This small catch lets a toy's front roller turn forward and stops it turning back. Its pivot, a fixed 2 mm steel pin between cheeks 3.2 mm apart, is the datum: the roller's axis lies 9.5 mm ahead and 6 mm below. The roller has 11 ratchet teeth with radial faces between radii of 3.6 and 4.6 mm, 2.9 mm wide, with a tyre close on each side. Rolling back, a tooth pushes with up to 6 N toward the heel. Something above stops the catch when it has lifted 12°. It locks about once a second, and between two locks about nine teeth pass and lift it, in household dust, and 400,000 are needed a year.

No spring is needed if the catch hangs ahead of its pin and falls in by its own weight, which saves a piece and a fiddly assembly step. With only about 0.1 g to close it, it must swing freely. So the bore has 0.2 mm of play, and 2.4 mm of width leaves 0.4 mm to each cheek. The nose is deep, to put the weight far forward.

The tip reaches 8.7 mm ahead and 2.3 mm down, just above the ratchet's roots and a little behind the roller's top. There a tooth turning back pushes it toward the pin, so the catch works in compression. The push passes about 4 mm from the pin, on the side that draws the tip deeper. Going forward, a tooth lifts it about 6°, half of what the stop allows.

It is a flat profile in acetal, injection moulded: tough, and slippery on the steel pin without oil.

The part in CadQuery (millimetres):

```python
"""Pawl. x toward the heel, y up, from its pin."""

import math
import cadquery as cq

PIN_D = 2
ROLLERS = [-30, 22]
ROLLER_Z = 4.3
ROLLER_HUB_R = 3.5
PAWL = (-20.5, 10.3)
PAWL_ANGLE = 78
PAWL_W = 2.4


def sin(angle):
    return math.sin(math.radians(angle))


def cos(angle):
    return math.cos(math.radians(angle))


def pawl_tip():
    """From the pawl's pin."""
    return cq.Vector(ROLLERS[0] - PAWL[0], ROLLER_Z - PAWL[1]) + cq.Vector(cos(PAWL_ANGLE), sin(PAWL_ANGLE)) * (ROLLER_HUB_R + 0.3)


def pawl_nose():
    """Its top corner."""
    return cq.Vector(pawl_tip().x + 0.4, 3.6)


tip, nose = pawl_tip(), pawl_nose()
arm = (
    cq.Workplane("XY")
    .polyline([(0, 2.1), (nose.x, nose.y), (nose.x, tip.y + 2), (tip.x, tip.y), (tip.x + 2.2, tip.y + 1.3), (0, -1)])
    .close()
    .extrude(PAWL_W / 2, both=True)
)
bore = cq.Workplane("XY").circle(PIN_D / 2 + 0.1).extrude(PAWL_W, both=True)
pawl = cq.Workplane("XY").circle(2.2).extrude(PAWL_W / 2, both=True).union(arm).cut(bore)

result = pawl
```
